Design the closure for the oil-filled head of an outdoor high-voltage bushing.

- Datum: the bushing's axis and the head's top rim.
- The aluminium head is 248 mm outside and 222 mm inside, with a 3 mm lead-in.
- A central tube passes through. It is threaded M40 x 1.5 up to 2 mm above the rim, then has a plain neck of 38 mm up to 12 mm, then thread again.
- A nut 108 mm across comes down on the closure, 12 mm above the rim.
- The tube moves against the head, from 1.1 mm down to 1.7 mm up, with frost and load. Neither may strain the closure.
- Inside: oil under nitrogen, 0.75 to 1.5 bar absolute.
- Three M12 plugs are needed for filling, clear of the nut.
- Rain, -25 to 90 °C; 120 a year.

The tube moves and the head doesn't, so the lid can be fixed to only one of them. I screw it to the tube and let it slide in the head. It is turned from 6061 bar, the head's own family of metal, so the fit holds from frost to heat.

The flange is 248 mm across and 10 mm thick and rides 2 mm above the rim, more than the 1.1 mm it can sink. Below it a spigot of 221.8 mm reaches 22 mm down. Its groove, 214 mm at the root, squeezes a 5 mm O-ring to 4 mm. The groove's centre is 14 mm below the flange, so the ring stays in plain bore at both ends of the travel.

The 22 mm of M40 thread carries the gas force, 0.05 × π/4 × 222² = 1.9 kN. At the top a 45 degree chamfer round the neck takes a second O-ring, which the nut presses home. Three tapped holes lie on a 180 mm circle, outside the nut.

The model, in build123d:

```python
"""Head lid. It is screwed onto the tube and slides in the head on the O-ring of its spigot; the lid nut locks it, and presses another into the chamfer round the tube.
z = 0 is the underside of the flange, 2 mm above the head's rim"""

from math import cos, radians, sin
from build123d import *

LEAD_IN = 1
SPIGOT_PLAY = 0.25
HEAD_D = 248
HEAD_WALL = 13
LID_T = 10
FILLER_PCD = 180
LID_SPIGOT_L = 22
LID_GROOVE = (214, 6.5)
LID_SEAL_DOWN = 14
LID_CHAMFER = 5.8
TUBE_D = 40
TUBE_NECK_D = 38
ON_BASE = (Align.CENTER, Align.CENTER, Align.MIN)


def row(count, pitch):
    """Evenly spaced values about zero."""
    return [(k - (count - 1) / 2) * pitch for k in range(count)]


def polar(radius, angle):
    return radius * cos(radians(angle)), radius * sin(radians(angle))


def bolt_circle(pcd, count=4, start=45):
    return [polar(pcd / 2, start + 360 * k / count) for k in range(count)]


FILLERS = bolt_circle(FILLER_PCD, 3, 0)


def boss(places, diameter, length, mode=Mode.ADD):
    """A cylinder along +z of each place, on the part at hand."""
    with Locations(*places):
        Cylinder(diameter / 2, length, align=ON_BASE, mode=mode)


def bore(places, diameter, length):
    boss(places, diameter, length, Mode.SUBTRACT)


def outline(points):
    """A sketch through points (x, y) or (x, y, corner radius)."""
    if sum(a[0] * b[1] - a[1] * b[0] for a, b in zip(points, [*points[1:], points[0]])) < 0:
        points = points[::-1]
    with BuildSketch() as sketch:
        Polygon(*[p[:2] for p in points], align=None)
        for radius in sorted({p[2] for p in points if len(p) > 2}):
            spots = [Vector(p[:2]) for p in points if p[2:] == (radius,)]
            fillet([v for v in sketch.vertices() if any((Vector(v) - s).length < 0.001 for s in spots)], radius)
    return sketch.sketch


def turned(profile):
    """A profile of (radius, z) revolved about z."""
    with BuildPart() as part:
        with BuildSketch(Plane.XZ):
            add(outline(profile))
        revolve(axis=Axis.Z)
    return part.part


r, spigot, root, hole = HEAD_D / 2, HEAD_D / 2 - HEAD_WALL - 0.1, LID_GROOVE[0] / 2, TUBE_D / 2
(low, high), mouth, throat = (z - LID_SEAL_DOWN for z in row(2, LID_GROOVE[1])), TUBE_NECK_D / 2 + LID_CHAMFER, hole + SPIGOT_PLAY
with BuildPart() as part:
    add(turned([(hole, -LID_SPIGOT_L), (spigot - LEAD_IN, -LID_SPIGOT_L), (spigot, LEAD_IN - LID_SPIGOT_L), (spigot, low), (root, low), (root, high),
                (spigot, high), (spigot, 0), (r - LEAD_IN, 0), (r, LEAD_IN), (r, LID_T - 2), (r - 2, LID_T), (mouth, LID_T),
                (throat, LID_T + throat - mouth), (throat, 0), (hole, 0)]))
    bore([(x, y, -LID_SPIGOT_L) for x, y in FILLERS], 12, LID_SPIGOT_L + LID_T)

result = part.part
```
